This core carries the magnetic field through the rotor of a four-pole motor, 3.6 mWb a pole, and turns at about 1,390 rpm inside a stator of stamped sheets, 80 mm in the bore and 100 mm long, with an air gap of 0.3 mm. It sits on a steel shaft with a seat 32.05 mm across, its rear face, 100 mm behind its front one, against a 34 mm collar, and must pass on shocks of 27 N m. An aluminium-alloy cage is cast into it, with 28 bars of about 45 mm² that turn 10 degrees from end to end, and rings from 37 to 78.8 mm across on both faces; 30,000 cores are needed a year.

Each stator sheet leaves an 80 mm disc, so I stamp the rotor's sheets from those, 0.5 mm thick, and interlock 200 of them with the skew built in. After casting, the outside is ground to 79.4 mm for the air gap.

The slots are closed, so the stack itself is the mould for the bars. The bridge over each slot is 0.75 mm as stamped, one and a half sheets, and 0.45 mm once ground. A slot narrows from 4.3 mm near the rim to 1.4 mm at its foot, which leaves parallel teeth 4 mm wide. With seven teeth a pole they peak at 1.57 x 3.6 / (7 x 4 x 100) x 1,000 = 2.0 T, so the bars can't grow wider.

Only 7.3 mm of iron remains inside the slots. Half a pole's flux would need 2.5 T there, so the steel shaft has to share it.

The 32 mm bore is shrunk on 0.05 mm tight. At a friction of 0.15, 27 N m needs just 1.1 MPa of grip.

The part in CadQuery (millimetres):

```python
"""Rotor core. With stock: the stack as it stands in the cage's die."""

import cadquery as cq

CORE_L = 100
STATOR_BORE, AIR_GAP = 80, 0.3
SLOTS = 36
ROTOR_D, ROTOR_BORE, BARS, SKEW = STATOR_BORE - 2 * AIR_GAP, 32, 28, 360 / SLOTS
BAR_TOP, BAR_FOOT = (37.1, 2.15), (24, 0.7)  # place and radius of a bar's two round edges


def bars():
    """The rotor's shut slots, skewed by one stator slot."""
    (x0, r0), (x1, r1) = BAR_FOOT, BAR_TOP
    bar = (
        cq.Workplane("XY")
        .moveTo(x0, -r0)
        .lineTo(x1, -r1)
        .threePointArc((x1 + r1, 0), (x1, r1))
        .lineTo(x0, r0)
        .threePointArc((x0 - r0, 0), (x0, -r0))
        .close()
        .twistExtrude(CORE_L, SKEW)
        .val()
    )
    return cq.Workplane("XY").polarArray(0, 0, 360, BARS).eachpoint(lambda loc: bar.moved(loc))


stock = 0

core = (
    cq.Workplane("XY")
    .circle(ROTOR_D / 2 + stock)
    .circle(ROTOR_BORE / 2 - stock)
    .extrude(CORE_L)
    .cut(bars())
)

result = core
```
